We need the front panel of a pipette handle: it frames the display and guides the ejector's thumb control. Measure heights from the lower end of the housing's opening, depths forward from the handle's axis.

The opening is 65.9 mm high with a round lower end. Its side edges lie 10.8 deep at the bottom, 5.3 half way and 2.7 at the top. The panel continues the housing's skin, 14.7 deep at the bottom and 16.4 at the top on the centre line; the housing is 26 to 29 mm wide. Housing and top cover have 1.6 mm walls that can hold the panel's ends.

The display, 12.4 × 30 mm, is centred at 31.9 with its face 11.6 deep. A clear window, 20.2 × 34.8 × 1 mm, sits flush over it.

A steel strip 7 mm wide slides behind the display, front face 9.4 deep. Its tab, 1.5 thick, comes out through the panel with its upper face at 60.7. It moves 6 mm down, must stop at both ends under 60 N, and must not lift. Ethanol wipes; 6,000 a year.

The panel is moulded in ABS, 2 mm thick, and parted along its outer edge so that no seam shows on the face.

It needs no screws. A tongue 8 mm wide at each end hooks under the neighbouring wall, with 0.1 mm of gap. The gate sits on the upper tongue, out of sight.

The window lies in a recess 1.05 mm deep. The opening behind it is 11.8 × 26 mm, smaller than the display, so the display's edges are hidden and the window has a ledge for glue.

The tab's slot is 7.5 mm long: 1.5 mm of tab plus 6 mm of travel. Its ends are therefore both stops. At 60 N the tab bears on about 7 × 2 mm, or 4.3 MPa, which ABS carries easily. The panel passes this push to the lower edge of the opening.

Just above the display, a rib reaches in to 0.15 mm from the strip and keeps it from lifting.

The model, in FreeCAD:

```python
"""Fascia. Y runs up the handle, with the lower end of the housing's opening at y = 122.6; Z runs forward from the handle's axis."""

import math

import FreeCAD as App
import Part
from FreeCAD import Vector

DRAFT = 0.6
GAP = 0.1  # at seams
EJECT = 6
PUSH_T = 1.5
PUSH_W = 7
PUSH_Z = 7.9
PUSH_TAB_Y = 183.3
NUT_Y = 75
NUT_H = 10
WALL, FASCIA_WALL, WINDOW_T = 1.6, 2, 1
BODY_Y = NUT_Y + NUT_H
HANDLE = [((BODY_Y, -13), (BODY_Y, 12), 11, 12, 0.62), ((90, -13.15), (90, 12.4), 10.9, 12.25, 0.62), ((99, -13.4), (99, 13.1), 10.7, 12.7, 0.62),
          ((112, -13.75), (112, 14.05), 10.4, 13.3, 0.63), ((128, -14.15), (128, 15), 10, 13.9, 0.64), ((144, -14.5), (146, 15.65), 9.5, 14.3, 0.65),
          ((156, -14.75), (162, 16), 9, 14.7, 0.66), ((164, -15), (177, 16.2), 8.5, 15.8, 0.68), ((169.3, -15.5), (191, 16.4), 7.7, 17.8, 0.7),
          ((172.6, -16.6), (205, 16.4), 6.8, 20.5, 0.72), ((174.4, -18.8), (218, 13), 6, 23, 0.74), ((175, -22), (227, 0), 5.5, 23, 0.74),
          ((173.6, -27.5), (227, -20), 5.2, 22, 0.74), ((170.3, -34), (220, -40), 5, 20, 0.74), ((167, -39), (213, -52), 5, 19, 0.74), ((164.5, -42.5), (208, -58), 5, 18, 0.74)]
FRONT_FULLNESS = 0.63
FASCIA_Y, FASCIA_TOP_Y, FASCIA_EDGE = 122.7, 188.4, [(122, 10.8), (155, 5.3), (189.3, 2.7)]
TONGUE, FASCIA_TONGUES = 4, [((FASCIA_Y - 1.8, FASCIA_Y + 3), 11.4), ((FASCIA_TOP_Y - 3, FASCIA_TOP_Y + 1.7), 13.1)]
WINDOW_W, WINDOW_Y, WINDOW_L = 20.4, 154.5, 35
DISPLAY_W = 12.4
DISPLAY_L = 30
KEEPER_Y = WINDOW_Y + DISPLAY_L / 2 + 1


def slab(x, y, z):
    """A block between pairs of coordinates."""
    (x0, x1), (y0, y1), (z0, z1) = sorted(x), sorted(y), sorted(z)
    return Part.makeBox(x1 - x0, y1 - y0, z1 - z0, Vector(x0, y0, z0))


def rib(x, y, z0, z1, draft=DRAFT):
    """A block that narrows by the draft from z0 toward z1."""
    (x0, x1), (y0, y1) = sorted(x), sorted(y)
    wires = []
    for z, i in ((z0, 0), (z1, abs(z1 - z0) * math.tan(math.radians(draft)))):
        wires.append(Part.makePolygon([Vector(x0 + i, y0 + i, z), Vector(x1 - i, y0 + i, z), Vector(x1 - i, y1 - i, z),
                                       Vector(x0 + i, y1 - i, z), Vector(x0 + i, y0 + i, z)]))
    return Part.makeLoft(wires, True, True)


def half_width(p):
    """The handle widens toward the top, and the hook narrows toward its end."""
    return 11.5 + 0.04 * (p.y - BODY_Y) - 0.00011 * (p.y - BODY_Y) ** 2 - max(-p.z - 12, 0) ** 2 / 240 + max(-p.z - 4, 0) * max(p.y - 182, -5) / 800


def bezier(poles):
    curve = Part.BezierCurve()
    curve.setPoles(poles)
    return curve.toShape()


def handle_form(inset):
    """Handle, and the hook at its top, in one loft, inset from the skin."""
    sections = []
    for rear, front, rear_depth, front_depth, full in HANDLE:
        a, d = Vector(0, *rear), Vector(0, front[0], front[1] - inset)
        way = (d - a).normalize()
        a = a + way * inset
        b, c = a + way * (rear_depth - inset), d - way * (front_depth - inset)
        halves = []
        for s in (1, -1):
            def out(p, share=1):
                return p + Vector(s * share * (half_width(p) - inset), 0, 0)

            side = (out(c) - out(b)) * (1 / (c - b).Length)
            back, ahead = side * (full * (b - a).Length), side * (FRONT_FULLNESS * (d - c).Length)
            halves.append([[a, out(a, full), out(b) - back, out(b)],
                           [out(b), out(b) + back * (1 / 9), out(c) - ahead * (1 / 9), out(c)],
                           [out(c), out(c) + ahead, out(d, FRONT_FULLNESS), d]])
        right, left = halves
        loop = right + [poles[::-1] for poles in reversed(left)]
        sections.append(Part.Wire([bezier(poles) for poles in loop]))
    return Part.makeLoft(sections, True, False, False, 8)


def fascia_mask():
    """The fascia's outline as seen from the side, and its round lower end."""
    low, mid, high = [Vector(-20, y, z) for y, z in FASCIA_EDGE]
    edge = Part.Arc(low, mid, high).toShape()
    rest = Part.makePolygon([high, Vector(-20, FASCIA_TOP_Y - 1.5, 40), Vector(-20, low.y, 40), low])
    side = Part.Face(Part.Wire([edge] + rest.Edges)).extrude(Vector(40, 0, 0))
    for corner, radius in ((high, 4), (low, 3.5)):
        middle = Vector(0, corner.y, corner.z)
        side = side.makeFillet(radius, [e for e in side.Edges if (e.CenterOfMass - middle).Length < 0.01])
    centre = Vector(0, FASCIA_Y + 50, 0)
    ellipse = Part.Ellipse(centre + Vector(0, 50, 0), centre + Vector(33, 0, 0), centre)
    end = Part.Face(Part.Wire([ellipse.toShape()])).extrude(Vector(0, 0, 50))
    return side.common(end)


def window_prism():
    """Straight sides and elliptic ends, with rounded corners."""
    a, b, r = WINDOW_L * 0.6, WINDOW_L / 2, 2.5
    x = WINDOW_W / 2
    # the corner's arc touches the ellipse at parameter t
    t = math.acos(x / a)
    for _ in range(50):
        t = math.acos((x - r) / (a - r * b / math.hypot(b * math.cos(t), a * math.sin(t))))
    normal = Vector(b * math.cos(t), a * math.sin(t), 0).normalize()
    touch = Vector(a * math.cos(t), b * math.sin(t), 0)
    centre = touch - normal * r
    middle = centre + (normal + Vector(1, 0, 0)).normalize() * r
    start = Vector(x, centre.y, 0)

    def at(p, sx, sy):
        return Vector(sx * p.x, WINDOW_Y + sy * p.y, 22)

    def corner(sx, sy):
        return Part.Arc(at(start, sx, sy), at(middle, sx, sy), at(touch, sx, sy)).toShape()

    ellipse = Part.Ellipse(Vector(0, WINDOW_Y, 22), a, b)
    outline = Part.Wire([
        Part.LineSegment(at(start, 1, -1), at(start, 1, 1)).toShape(),
        corner(1, 1),
        Part.ArcOfEllipse(ellipse, t, math.pi - t).toShape(),
        corner(-1, 1),
        Part.LineSegment(at(start, -1, 1), at(start, -1, -1)).toShape(),
        corner(-1, -1),
        Part.ArcOfEllipse(ellipse, math.pi + t, 2 * math.pi - t).toShape(),
        corner(1, -1),
    ])
    return Part.Face(outline).extrude(Vector(0, 0, -18))


# they hook under body and cover
tuck_form = handle_form(WALL + GAP)
tucked = [slab((-TONGUE, TONGUE), y, (z, 20)).common(tuck_form) for y, z in FASCIA_TONGUES]

recess = window_prism().cut(handle_form(WINDOW_T + 0.05))

part = handle_form(0).common(fascia_mask()).cut(handle_form(FASCIA_WALL))
for tongue in tucked:
    part = part.fuse(tongue)
part = part.fuse(rib((-3, 3), (KEEPER_Y, KEEPER_Y + 1.3), 14.7, PUSH_Z + PUSH_T + 0.15))  # holds the push bar down
part = part.cut(recess)
part = part.cut(rib((0.3 - DISPLAY_W / 2, DISPLAY_W / 2 - 0.3), (2 - DISPLAY_L / 2, DISPLAY_L / 2 - 2), 18, 6).translated(Vector(0, WINDOW_Y, 0)))
part = part.cut(slab((-PUSH_W / 2 - 0.2, PUSH_W / 2 + 0.2), (PUSH_TAB_Y - PUSH_T - EJECT, PUSH_TAB_Y), (10, 20)))  # both stops of the button

result = part
Part.show(result)
```
